A drive wheel on an indoor robot sits in a swinging arm. This piece holds the arm's pivot pin on the floor plate. The datum is the middle of its foot, on the plate's top.
- Pin: 10 mm f7, across the robot, 28 mm above the foot.
- The arm is 32 mm wide over its bush flanges, its eye has a 12 mm radius, and it swings ±5°.
- Four M5 screws come up through 5.5 mm holes in the 4 mm plate at x ±9, y ±22.2, and reach 12 mm in.
- The tyre passes 23.5 mm ahead of the pin's axis.
- Loads at the pin: 210 N fore and aft, 190 N along the pin, 31 N m of twist about the vertical when the tyre scrubs under full torque, and 27 N m of tilt about the fore-and-aft axis.
- Alignment of the pin decides how straight the robot runs.
- 200 a year.

Since alignment counts, both pin holes should be bored in one solid piece. I mill it from 6061-T6 bar; a folded bracket would let the two holes drift apart. Nothing on the piece squares it to the plate, though: the screws sit 23.95 mm from its middle with 0.25 mm of room all round, so it can turn by 0.25 / 23.95 = 0.0104, or 0.6°, and the wheel with it. That is 10 mm of drift a metre. So before the screws are tightened, a straight ground 10 mm bar, 400 mm long, goes through the bores of the left and the right clevis, which stand in line 290 mm apart. That leaves at most 0.5 / 290, or 0.1°. Tightened to 5 N m, the four screws press the piece down with about 20 kN, and at a friction of 0.15 that holds 20,000 × 0.15 × 0.02395 = 72 N m, against the 31 N m of twist. The bar comes out before the arms go in.

The gap is 32.4 mm, which leaves the arm 0.4 mm of side play. Each ear is 12 mm thick because the M5 threads run up inside it: the screws are centred in the ears, and the 8 mm base alone would be too thin for them. The threads are 14 mm deep and the drilling ends below the pin's bore.

The twist puts 31 / 0.0444 = 698 N on each ear, plus half of the 210 N. At the foot of the ear, 20 mm below the pin, that, the side load and the tilt together give about 16 MPa with the screw holes taken off. Stiffness and thread room set the sizes, not strength. The piece is 32 mm long, which keeps it 7.5 mm from the tyre.

The model, in CadQuery:

```python
"""Clevis."""

import math
import cadquery as cq

SIDES = (-1, 1)  # right, left


def grid(dx, dy):
    return [(u * dx / 2, v * dy / 2) for u in SIDES for v in SIDES]


PLATE = 4
FLOOR_Z = 50
FLOOR_TOP = FLOOR_Z + PLATE
PIVOT_Z = 82
PIVOT_D = 10
CLEVIS_L, CLEVIS_GAP, CLEVIS_EAR, CLEVIS_BASE = 32, 32.4, 12, 8
CLEVIS_W = CLEVIS_GAP + 2 * CLEVIS_EAR
CLEVIS_PATTERN = grid(18, CLEVIS_GAP + CLEVIS_EAR)


def tan(degrees):
    return math.tan(math.radians(degrees))


TAP_DRILL = {3: 2.5, 4: 3.3, 5: 4.2, 6: 5, 8: 6.8}


def tapped_hole(thread, deep):
    """The room of a blind tapped hole that runs up from z = 0, drilled 4 deeper."""
    core = TAP_DRILL[thread] / 2
    return (
        cq.Workplane("XZ")
        .polyline([(0, 0), (thread / 2, 0), (thread / 2, deep), (core, deep), (core, deep + 4), (0, deep + 4 + core * tan(20))])
        .close()
        .revolve(360, (0, 0), (0, 1))
    )


CLEVIS_H = PIVOT_Z + 12 - FLOOR_TOP


def make_clevis():
    """Its screws are tightened with a straight bar through the bores of both clevises."""
    gap = (
        cq.Workplane("XY", origin=(0, 0, CLEVIS_BASE))
        .box(100, CLEVIS_GAP, 60 - CLEVIS_BASE, centered=(True, True, False))
    )
    pivot = (
        cq.Workplane("XZ", origin=(0, 0, PIVOT_Z - FLOOR_TOP))
        .circle(PIVOT_D / 2)
        .extrude(CLEVIS_W, both=True)
    )
    clevis = (
        cq.Workplane("XY")
        .box(CLEVIS_L, CLEVIS_W, CLEVIS_H, centered=(True, True, False))
        .cut(gap)
        .cut(pivot)
    )
    hole = tapped_hole(5, 14)
    for x, y in CLEVIS_PATTERN:
        clevis = clevis.cut(hole.translate((x, y, 0)))
    return clevis


result = make_clevis()
```
